- Friction face between a reel and the flange beside it, so that the reel can slip at a steady torque.
- Common axis: a 12.66 mm spindle.
- On one side, an aluminium flange, flat to 80 mm diameter.
- On the other side, either a polystyrene reel hub, flat to 80 mm, whose three key slots reach out to 21 mm diameter; or an acetal hub, flat from 13 to 74 mm.
- A spring presses the faces together. Wanted: about 0.1 N m at 10 N, and 0.045 N m at 4.5 N. The spring can be adjusted.
- Slips up to 17° about twice a second, two shifts a day, dry. No grease may reach the tape.
- 180 a year, three for each machine.

The torque asked for is 10 mm for each newton of spring force. Dry felt on smooth plastic has a friction coefficient of about 0.35, so the mean friction radius must be near 28 mm.

A ring of 30 mm bore and 76 mm outside gives that: two thirds of (38³ − 15³) / (38² − 15²) is 28.2 mm, and 10 N × 0.35 × 28.2 mm is 0.099 N m. The bore also stays clear of the key slots, whose corners would pluck at the felt. The outside ends 2 mm inside the flange's edge; on the acetal hub it overhangs by 1 mm, which hardly changes the torque.

Pressure is only 10 N / 3,830 mm², or 0.003 MPa, so 1 mm of thickness is enough. The ring is cut from sheet with a simple die and glued to the flange, so that slip happens only on the reel's side. The friction value needs a test, and the spring takes up its scatter.

The model, in build123d:

```python
"""Clutch felt."""

import functools
from build123d import *

LOW = (Align.CENTER, Align.CENTER, Align.MIN)
CLUTCH_FELT = (30, 76, 1)  # bore, outside, thickness; a reel slips on it at about 0.1 N m when the spring presses with 10 N, and at 0.045 N m with 4.5 N


@functools.cache
def make_ring(bore, outside, length):
    with BuildPart() as ring:
        Cylinder(outside / 2, length, align=LOW)
        Hole(bore / 2)
    return ring.part


result = make_ring(*CLUTCH_FELT)
```
